One lever sets the air to a wood stove's fire. This part closes the air port from below and carries the lever.

Datum: pivot axis x = y = 0; hearth's underside z = 0; y runs back.

- Port, left of the pivot: from x = -40 to -110. Its half-width grows from 11 mm at -40 to 20 mm at -70, then stays.
- Pivot: shoulder screw, 8 mm × 16 mm, with a 12.5 mm spring under the part (free length 15 mm, 29 N/mm).
- Lever: 14 degrees right of straight ahead is shut, 24 degrees left is open. The front guide's slot will be cut to suit it.
- The lever's centre leaves at z = -19.4. The wooden grip has a 5 mm slit from y = -100 to -125 and an M4 screw from below at y = -112.
- Shut, it must still pass about 200 mm².
- It must stay where it is put.
- About 280 °C; 1,000 a year.

Blade, hub and lever are one piece of 4.76 mm S235 plate, laser-cut and joggled, so no joint can work loose in the heat.

The blade overlaps the port by at least 5 mm along its sides and 8 mm at its outer end. Turned 38 degrees, it uncovers all but a sliver, about 2,520 mm². A 16 mm hole, 90 mm from the pivot, lies over the port when shut and passes 201 mm².

The plate leaves the spring 11.24 mm, so it presses with 3.76 × 29 = 109 N. Friction on the 48 mm hub then holds any setting. The bore is 8.4 mm, loose enough for the lever to tilt a little when the grip is pressed.

The lever is 22 mm wide. It steps down 17 mm at 45 degrees to reach the grip's height, and ends 0.5 mm short of the slit's bottom, with an M4 thread for the screw.

CAD program (CadQuery, mm):

```python
"""Damper."""

from math import radians, tan
import cadquery as cq

PLATE = 4.76
DAMPER_DROP = 17
ARM_W = 22
HUB_R, JOGGLE, BLEED_AT, BLEED_D = 24, 44, 90, 16
AIR_SHUT = 14
KNOB = (29, 36, 16)
KNOB_AT = 118
KNOB_SLOT = 25
KNOB_SCREW = 6

tip = KNOB_AT - KNOB[1] / 2 + KNOB_SLOT - 0.5
miter = PLATE * tan(radians(45 / 2))
top = [(-JOGGLE, 0), (-JOGGLE - DAMPER_DROP, -DAMPER_DROP)]
bottom = [(y + miter, z - PLATE) for y, z in top]


def bends(*points):
    """The edges across the arm at two corners of its section."""
    a, b = [cq.selectors.NearestToPointSelector((0, y, z)) for y, z in points]
    return a + b


# sheet folded to an inside radius of its thickness
arm = (
    cq.Workplane("YZ")
    .polyline([
        (0, 0), *top, (-tip, -DAMPER_DROP),
        (-tip, -DAMPER_DROP - PLATE), *reversed(bottom), (0, -PLATE),
    ])
    .close()
    .extrude(ARM_W / 2, both=True)
    .edges(bends(top[0], bottom[1])).fillet(2 * PLATE)
    .edges(bends(top[1], bottom[0])).fillet(PLATE)
)

blade = (
    cq.Workplane("XY")
    .polyline([(0, 8), (-68, 25), (-118, 25), (-118, -25), (-68, -25), (0, -8)])
    .close()
    .moveTo(-BLEED_AT, 0).circle(BLEED_D / 2)  # the least air that the fire and the glass get
    .extrude(-PLATE)
    .rotate((0, 0, 0), (0, 0, 1), -AIR_SHUT)
)

pivot_hole = cq.Workplane("XY").circle(8.4 / 2).extrude(-PLATE)  # loose enough for a pressed knob to land in the guide's slot
knob_hole = (
    cq.Workplane("XY", origin=(0, KNOB_SCREW - KNOB_AT, -DAMPER_DROP))
    .circle(4 / 2)
    .extrude(-PLATE)
)

result = (
    cq.Workplane("XY")
    .circle(HUB_R)
    .extrude(-PLATE)
    .union(blade)
    .union(arm)
    .cut(pivot_hole)
    .cut(knob_hole)
)
```
